This tray is the roof over a drone's body and two battery packs, and the floor of its sensor bay. Datum: tray underside z = 0, x forward, y left, in mm.

- **Below:** flat shell roof with a 7.5 peg at (15, 0), a curb 30.8 × 46.8 and 3.5 high round a cable window at (98, 0), and bosses for 2.9 tapping screws at (−90, 10), (−52, 10), (76, ±50).
- **Packs:** tops at z = −2, y = ±55.3, sliding in from the rear. Each has a groove 2.6 wide and 2 deep. These sizes and the height hold at x = −112; forward of it the packs taper 0.5° a side, so their tops fall and each flank of the groove opens by 0.5°.
- **Inside:** board 90 × 56 centred on (10, 0), underside at z = 7, screws at ±41, ±24.
- **Sensor bars, 10 high:** barrel axes at z = 20. Side walls y = ±70.2: 8 mm at x = −61 and 57, 7 mm at −8.5 and 4.5. End walls x = −119 and 131.2: 8 mm at y = ±32, 7 mm at ±6.5.
- **Above:** cover on foam at z = 20, screwed at z = 26 at (−95, ±40), (20, ±48), (100, ±44).

Rain and jets. 20,000 a year.

The tray must keep water out, guide two packs and place a board and four sensor bars. One PC-ABS moulding does all of it, with 1.6 mm walls and 1° draft.

- The rim lies at z = 20, on the barrels' axes. Half-round notches let each bar drop in from above, and the cover closes the other half.
- Six posts rise 6 mm above the rim to z = 26. They take the cover's screws and stop it there, so the foam is squeezed by a set amount.
- Four bosses hold the board. Eight thin pegs end at z = 15, under the bars.
- Under the floor, two ribs run in the packs' grooves. They are pointed at the rear, where the pack enters, and follow its taper with 0.2 mm of play each side.
- The cable opening clears the curb by 0.3 mm, so water creeping under the tray meets the curb first. The curb alone does not stop a jet: water would rise through this gap, and through the 0.15 mm round the peg, into the sensor bay. So a 2 mm bead of neutral-cure silicone on the tray's floor closes both gaps, and the four screw heads are set in the same sealant. The bead is laid once the tray is screwed down and before the board goes in, which covers the peg. Whoever takes the tray off later has to cut the bead and lay a new one.
- The floor's inner edge and the feet of the two ribs are rounded to 0.8 mm. The feet of the posts, bosses and pegs are drawn sharp; round them to 0.4 mm before the mould is cut.

CAD program (CadQuery, mm):

```python
"""Roof tray. Heights count from the ground: the tray's underside, the datum, lies at z = 378 (ROOF_Z)."""

import math
import cadquery as cq

DRAFT = 1.0
WALL = 1.6
INSIDE_R = WALL / 2
FORE, AFT, LEFT, RIGHT = (1, 0, 0), (-1, 0, 0), (0, 1, 0), (0, -1, 0)
SIDES = (1, -1)
BOND = 0.1
ROOF_Z = 378
EYE_Z = 398
EAVE_Z = 404
TRAY_SCREWS = [(-90, 10), (-52, 10), (76, 50), (76, -50)]
COVER_SCREWS = [(x, y * s) for x, y in ((-95, 40), (20, 48), (100, 44)) for s in SIDES]
SIDE_EYES_X, SIDE_BASE, END_BASE, EYE_D, RANGER_BASE, RANGER_D = -2, 118, 64, 8, 13, 7
ROOF_HALF, ROOF_AFT, ROOF_FORE = 70.2, -119, 131.2
PACK_SEAM = -112
PACK_Y = 55.3
PACK_Z = 331
PACK_H = 90
PACK_DRAFT = 0.5
GROOVE_HALF = 1.3
RAIL_PLAY = 0.2
VISION_AT = (10, 0, 385)
VISION_SCREWS = [(41 * a, 24 * s) for a in SIDES for s in SIDES]


def lean(length, draft=DRAFT):
    return abs(length) * math.tan(math.radians(draft))


def span(x0, x1, y0, y1, radius):
    return [(x0, y0, radius), (x1, y0, radius), (x1, y1, radius), (x0, y1, radius)]


def both_sides(half):
    return [*half, *[(x, -y, r) for x, y, r in reversed(half)]]


def outline(corners, z, inset=0.0):
    """Wire at height z round a polygon of (x, y, corner radius), moved inward by inset."""
    if sum(a[0] * b[1] - a[1] * b[0] for a, b in zip(corners, corners[1:] + corners[:1])) < 0:
        corners = corners[::-1]
    points, bends = [cq.Vector(c[0], c[1], z) for c in corners], []
    for k, p in enumerate(points):
        a, b = (p - points[k - 1]).normalized(), (points[(k + 1) % len(points)] - p).normalized()
        turn = math.atan2(a.cross(b).z, a.dot(b))
        p = p + cq.Vector(-a.y - b.y, a.x + b.x, 0) * (inset / (1 + a.dot(b)))
        r = corners[k][2] - inset * math.copysign(1, turn)
        reach = r * math.tan(abs(turn) / 2)
        bends.append((p - a * reach, p + (b - a).normalized() * (r / math.cos(turn / 2) - r), p + b * reach))
    edges = []
    for before, (start, middle, end) in zip(bends[-1:] + bends, bends):
        edges += [cq.Edge.makeLine(before[2], start), cq.Edge.makeThreePointArc(start, middle, end)]
    return cq.Wire.assembleEdges(edges)


def pad(corners, z0, z1, inset=0.0):
    """A block that narrows by its draft from z0 to z1."""
    wires = [outline(corners, z0, inset), outline(corners, z1, inset + lean(z1 - z0))]
    return cq.Workplane(obj=cq.Solid.makeLoft(wires, True))


def pegs(points, d, z0, z1, draft=DRAFT):
    """Round pegs, d across at z0, that narrow by their draft to z1."""
    way = cq.Vector(0, 0, math.copysign(1, z1 - z0))
    peg = cq.Solid.makeCone(d / 2, d / 2 - lean(z1 - z0, draft), abs(z1 - z0), dir=way)
    return cq.Workplane("XY", origin=(0, 0, z0)).pushPoints(points).eachpoint(peg)


ROOF_PLAN = both_sides([(ROOF_AFT, 60, 16), (-76, 63, 6), (-68, ROOF_HALF, 6), (104.7, ROOF_HALF, 20), (ROOF_FORE, 44.7, 18)])


def pack_rail(y, x0, x1, root_z, tip_z):
    """A rib along a pack, pointed at the rear; its tip follows the case's draft, and its flanks follow the groove's."""
    rows = []
    for x, shrink in ((x0, 1), (x0 + 12, 0), (x1 - 4, 0), (x1, 1)):
        taper = lean(x - PACK_SEAM, PACK_DRAFT)
        z = tip_z - taper + shrink * 0.6
        tip = 0.35 if x == x0 else GROOVE_HALF - RAIL_PLAY + taper
        root = tip + (root_z - z) / 30
        corners = [(x, y - tip, z), (x, y + tip, z), (x, y + root, root_z), (x, y - root, root_z)]
        rows.append(cq.Wire.makePolygon([cq.Vector(*c) for c in corners], close=True))
    return cq.Workplane(obj=cq.Solid.makeLoft(rows, True))


HEAD_WINDOW, TRAY_PILOT, TRAY_PILOT_D = span(84, 112, -22, 22, 5), (15, 0), 7.5


def roof_eyes():
    """Plane and stereo base of the four sensor bars; z looks out from the roof's wall."""
    return [*[(cq.Plane((SIDE_EYES_X, s * ROOF_HALF, EYE_Z), (-s, 0, 0), (0, s, 0)), SIDE_BASE) for s in SIDES],
            (cq.Plane((ROOF_FORE, 0, EYE_Z), LEFT, FORE), END_BASE), (cq.Plane((ROOF_AFT, 0, EYE_Z), RIGHT, AFT), END_BASE)]


def eye_notches(play):
    notches = []
    for plane, base in roof_eyes():
        for pitch, d in ((base, EYE_D), (RANGER_BASE, RANGER_D)):
            for s in SIDES:
                start = plane.toWorldCoords((s * pitch / 2, 0, 1))
                notches.append(cq.Solid.makeCylinder((d + play) / 2, 5, start, plane.zDir * -1))
    return cq.Workplane("XY").newObject(notches)


floor = ROOF_Z + WALL
board = [(VISION_AT[0] + x, y) for x, y in VISION_SCREWS]

inside = pad(ROOF_PLAN, EYE_Z, floor, inset=WALL).faces("<Z").edges().fillet(INSIDE_R)
tray = pad(ROOF_PLAN, EYE_Z, ROOF_Z).cut(inside)

for s in SIDES:
    tray = tray.union(pack_rail(s * PACK_Y, -100, 16, ROOF_Z, PACK_Z + PACK_H / 2 - 1.7))
underside = tray.faces("|Z").faces("<Z").val()
tray = tray.newObject([edge for wire in underside.innerWires() for edge in wire.Edges()]).fillet(INSIDE_R)

# rests under the sensor bars
rests = [plane.toWorldCoords((s * base / 3, 0, -9)) for plane, base in roof_eyes() for s in SIDES]
tray = tray.union(pegs([(p.x, p.y) for p in rests], 3.6, floor, EYE_Z - 5))

tray = (
    tray.union(pegs(COVER_SCREWS, 6.6, floor, EAVE_Z, draft=0.7))
    .cut(pegs(COVER_SCREWS, 2.45, EAVE_Z, EAVE_Z - 22, draft=0.5))
    .union(pegs(board, 5, floor, VISION_AT[2]))
    .cut(pegs(board, 1.8, VISION_AT[2], VISION_AT[2] - 5.6, draft=0.5))
    .cut(pegs(TRAY_SCREWS, 3.3, floor, ROOF_Z))
    # silicone on the floor closes the gaps round the shell's curb and peg
    .cut(pad(HEAD_WINDOW, floor, ROOF_Z, inset=-1.7))
    .cut(pegs([TRAY_PILOT], TRAY_PILOT_D + 0.3, floor, ROOF_Z))
    .cut(eye_notches(BOND))
)

result = tray
```
